The only control of our pool cleaner is a soft button in the top panel. It carries a magnet down toward a Hall switch sealed beneath.

It sits in a blind round well, 23.9 mm across at the floor, slightly wider at the top and 6.7 deep. Measured from the well's floor, the magnet (5 across, 2 high) must rest 2.5 up and travel down to the floor when pressed. The face should be easy to find by touch.

The cleaner works 3 m deep, where water presses with 30 kPa, and that must not switch it. Expect chlorine, sun and wet thumbs. Quantity: 30,000 a year.

Depth is the real problem. Over a 23.5 mm face, 30 kPa makes 13 N, enough to press a soft button that holds air. So this one floods: two notches in its foot, 3 mm wide and 1.5 mm high, let water in and balance the pressure.

TPE gives spring and seat in a single moulding. A ring about 1.7 mm thick stands on the well's floor and is glued there. A skin about 0.8 mm thick joins it to a stiff post in the middle and bends when pressed.

The post ends 2.5 mm above the floor and has a pocket for the magnet in its end, so the travel stops when the post meets the floor.

At 7.3 mm high, the rim stands 0.6 mm proud of the panel, and the face is dished by 0.6 mm to lead the finger in.

The model, in FreeCAD:

```python
"""Button. On the floor of its blind well at z = 0. Water fills it through two notches, so that depth doesn't press it."""

import math
import FreeCAD as App
import Part
from FreeCAD import Vector

PANEL_Z = 221
BUTTON_D = 23.5
BUTTON_Z = 214.3
BUTTON_TRAVEL = 2.5
MAGNET = (5, 2)
Z = Vector(0, 0, 1)


def tan(degrees):
    return math.tan(math.radians(degrees))


def oblong(x0, x1, y0, y1, z, grow=0.0):
    """A rectangle at a height."""
    x0, x1, y0, y1 = x0 - grow, x1 + grow, y0 - grow, y1 + grow
    return Part.makePolygon([Vector(x0, y0, z), Vector(x1, y0, z), Vector(x1, y1, z), Vector(x0, y1, z), Vector(x0, y0, z)])


def pad(x0, x1, y0, y1, z0, z1, draft):
    """A block, rib or pocket from z0 to z1; it narrows by its draft on the way."""
    return Part.makeLoft([oblong(x0, x1, y0, y1, z0), oblong(x0, x1, y0, y1, z1, -abs(z1 - z0) * tan(draft))], True, True)


face, r, skin, seat = PANEL_Z + 0.6 - BUTTON_Z, BUTTON_D / 2, 0.8, MAGNET[0] / 2 + 0.02
points = [Vector(x, 0, z) for x, z in (
    (0, face - 0.6), (0, BUTTON_TRAVEL + MAGNET[1]), (seat, BUTTON_TRAVEL + MAGNET[1]), (seat, BUTTON_TRAVEL), (3.8, BUTTON_TRAVEL), (4.1, face - 0.5 - skin), (r - 2, face - skin), (r - 1.7, 0),
    (r, 0), (r - 0.1, face - 0.4), (r - 0.6, face), (r - 2, face))]

# The dished top is level at the axis
dish_r = ((r - 2) ** 2 + 0.6 ** 2) / (2 * 0.6)
half = math.atan2(0.6, r - 2)
middle = Vector(dish_r * math.sin(half), 0, face - 0.6 + dish_r * (1 - math.cos(half)))
dish = Part.Arc(points[-1], middle, points[0]).toShape()

profile = Part.Face(Part.Wire(Part.makePolygon(points).Edges + [dish]))
button = profile.revolve(Vector(0, 0, 0), Z, 360)
button = button.cut(pad(-r - 1, r + 1, -1.5, 1.5, -0.1, 1.5, draft=4))

result = button
Part.show(result)
```
